Job: keep 10 bar air in, and dirt out, where an 11.97 mm ground rod leaves a pneumatic cylinder.

The seat is 16.5 mm in diameter. Measured outward from the end of the rod's bush, it runs from 0 to 3.9 mm and ends at a wall 1 mm thick with a 14 mm hole. Air arrives from the bush side, through a slit in the bush. The seal is pushed in from that side before the bush is fitted, and the rod's thread, 10 mm in diameter, passes through it afterwards.

The rod moves 25 mm at up to 500 mm/s. Temperature is -20 to 80 °C, with grease from assembly only. PTFE is not allowed. Quantity: 5,000 a year.

One polyurethane moulding does both jobs: a cup that opens toward the air, and a wiper on its back that reaches through the 14 mm hole.

The cup's lips measure 11.4 mm on the rod and 17.1 mm in the seat when free, which gives them 0.285 and 0.3 mm of squeeze. Pressure spreads them further. The running lip ends 0.3 mm short of the outer one, so air can always enter the cup even if the seal lies against the bush. Behind the running lip the heel stands 0.215 mm off the rod, which keeps friction to the edge.

The body is 3.6 mm long in a 3.9 mm seat, and its flat heel bears on the end wall. The wiper has a lighter squeeze, 0.135 mm.

It is injection moulded through a diaphragm beyond the wiper. The knife that trims this off leaves the scraping edge, and no gate or parting line touches the running lip.

CAD program (CadQuery, mm):

```python
"""Rod seal. A cup that opens toward the air, with a wiper lip on its back; Z = 0 at the end of the outer lip"""

import math
import cadquery as cq

ROD_D = 12  # nominal; the rod is ground to 11.97
LIP_SQUEEZE = 0.3  # on each lip of the cup, at nominal sizes
LIP_RELIEF = 0.2  # the heel stands back from the running face
LIP_LEAD = 0.3  # the running edge stands back this far from the end of its lip, behind a chamfer; the outer edge is level with it
LIP_TIP = 0.6
ROD_SEAL_H, ROD_SEAL_CUP, ROD_LIP_T = 3.6, 1.8, 0.6
ROD_LIP_Z = 0.3  # the running lip ends short of the outer one, so that the air always gets into the cup
WIPER_T, WIPER_SQUEEZE = 0.6, 0.15
LEAD_ANGLE = 30  # of the running lip's chamfer to the axis
CUP_SEAT_D = 16.5  # H9
CUP_LIP_D, CUP_LIP_W = 14, 1  # the wall that the air presses the heel against
CHAMFER = 0.3
LEAD = math.tan(math.radians(LEAD_ANGLE))

inner, outer = ROD_D / 2 - LIP_SQUEEZE, CUP_SEAT_D / 2 + LIP_SQUEEZE
inner_tip, outer_tip = inner + LIP_LEAD * LEAD, outer - LIP_LEAD * LEAD
inner_heel, outer_heel = ROD_D / 2 + LIP_RELIEF, CUP_SEAT_D / 2 - LIP_RELIEF / 4
wiper, top = ROD_D / 2 - WIPER_SQUEEZE, ROD_SEAL_H + CUP_LIP_W
seal = (
    cq.Workplane("XZ")
    .polyline([
        (inner_tip, ROD_LIP_Z), (inner_tip + LIP_TIP, ROD_LIP_Z), (inner_heel + ROD_LIP_T, ROD_SEAL_CUP),
        (outer_heel - ROD_LIP_T, ROD_SEAL_CUP), (outer_tip - LIP_TIP, 0), (outer_tip, 0), (outer, ROD_LIP_Z + LIP_LEAD),
        (outer_heel, ROD_SEAL_CUP), (outer_heel, ROD_SEAL_H - CHAMFER), (outer_heel - CHAMFER, ROD_SEAL_H),
        (CUP_LIP_D / 2 - LIP_RELIEF, ROD_SEAL_H), (wiper + WIPER_T, top), (wiper, top), (wiper, top - LIP_LEAD),
        (inner_heel, ROD_SEAL_H - LIP_LEAD), (inner_heel, ROD_SEAL_CUP), (inner, ROD_LIP_Z + LIP_LEAD)])
    .close()
    .revolve(360, (0, 0, 0), (0, 1, 0))
)

result = seal
```
